A 600 kg site robot runs on four driven wheels without suspension, so two may carry it all: 2,943 N a wheel. This axle turns with its wheel and takes the drive from a toothed pulley. Needed: 480 a year.

Places are measured from the wheel's centre plane, positive toward the pulley.

- Wheel hub: bore 25, from -18 to +18, keyway for an 8 x 7 x 28 key
- Two 6004 bearings (20 x 42 x 12), from 35 to 47 on each side; inner rings 27 across
- A loose sleeve, bore 20.5, fills -35 to -18 between bearing and hub
- Pulley: bore 19, from 50 to 74, keyway for a 6 x 6 x 20 square-ended key
- Room inside the housing: from -49 to +75
- Torque 34 N m rated, 65 N m peak, reversing
- A sideways skid tilts the wheel with up to 235 N m
- Everything slides on from the ends

All parts must slide on, so the diameters step down both ways from one shoulder. It is 30 across, from 18 to 32, and stops the hub. Next to it, 26.4 mm backs the bearing's inner ring without reaching past its 27.

The hub's seat begins at -17.5, half a millimetre inside the hub, so the sleeve meets the hub before the step. The far journal runs on to 50, where a short bevel from 20 to 19 stops the pulley.

Bending peaks mid-span: 2,943 / 2 x 41 mm = 60 N m, and half of the skid's 235 makes it 178. The keyway leaves about 21 mm of the 25, so the stress is some 196 MPa; C45 yields above 300.

The pulley's key bears on 20 x 2.5 mm: 72 MPa at the rated torque and 137 at the peak. Its keyway runs out at the end, so the square-ended key goes in from there and bears over its full length.

The axle is turned in two set-ups and its keyways milled. The seats are ground between centres, which keeps them in line.

CAD program (CadQuery, mm):

```python
"""Axle."""

import cadquery as cq

LEAD_IN = 0.5
PRESS = 0.02
HUB_WEB = 36
HUB_BORE = 25
AXLE_BEARING = (20, 42, 12, 27)  # 6004: bore, outside, width, inner ring
AXLE_JOURNAL = AXLE_BEARING[0] + PRESS / 2
AXLE_END_D = 19
BEARING_X = 35
CASE_X = 75
WHEEL_PULLEY_X = 50


def keyway(shaft):
    """DIN 6885: width, and how far the key's top lies from the axis."""
    width, proud = (4, 1.5) if shaft <= 12 else (5, 2) if shaft <= 17 else (6, 2.5) if shaft <= 22 else (8, 3)
    return width, shaft / 2 + proud


AXLE_KEYS = ((HUB_BORE, -14, 14), (AXLE_END_D, WHEEL_PULLEY_X + 1, CASE_X + 3))  # shaft, from, to; the pulley's keyway runs out at the axle's end

seat, collar, web, end = AXLE_JOURNAL / 2, AXLE_BEARING[3] / 2, HUB_WEB / 2, CASE_X - 1
hub, tip, far = HUB_BORE / 2 - 0.01, AXLE_END_D / 2, BEARING_X + AXLE_BEARING[2]

axle = (
    cq.Workplane("XZ")
    .polyline([
        (0, -far), (seat - LEAD_IN, -far), (seat, LEAD_IN - far), (seat, 0.5 - web),
        (hub - LEAD_IN, 0.5 - web), (hub, 1 - web), (hub, web),
        (collar + 1.5, web), (collar + 1.5, BEARING_X - 3),
        (collar - 0.3, BEARING_X - 3), (collar - 0.3, BEARING_X),
        (seat, BEARING_X), (seat, WHEEL_PULLEY_X - LEAD_IN),
        (tip, WHEEL_PULLEY_X), (tip, end - LEAD_IN), (tip - LEAD_IN, end), (0, end),
    ])
    .close()
    .revolve(360, (0, 0), (0, 1))
)

for shaft, start, stop in AXLE_KEYS:  # DIN 6885 keyways
    width, top = keyway(shaft)
    axle = axle.cut(
        cq.Workplane("YZ")
        .workplane(offset=top - min(width, 7))
        .center(0, (start + stop) / 2)
        .slot2D(stop - start, width, 90)
        .extrude(10)
    )

result = axle
```
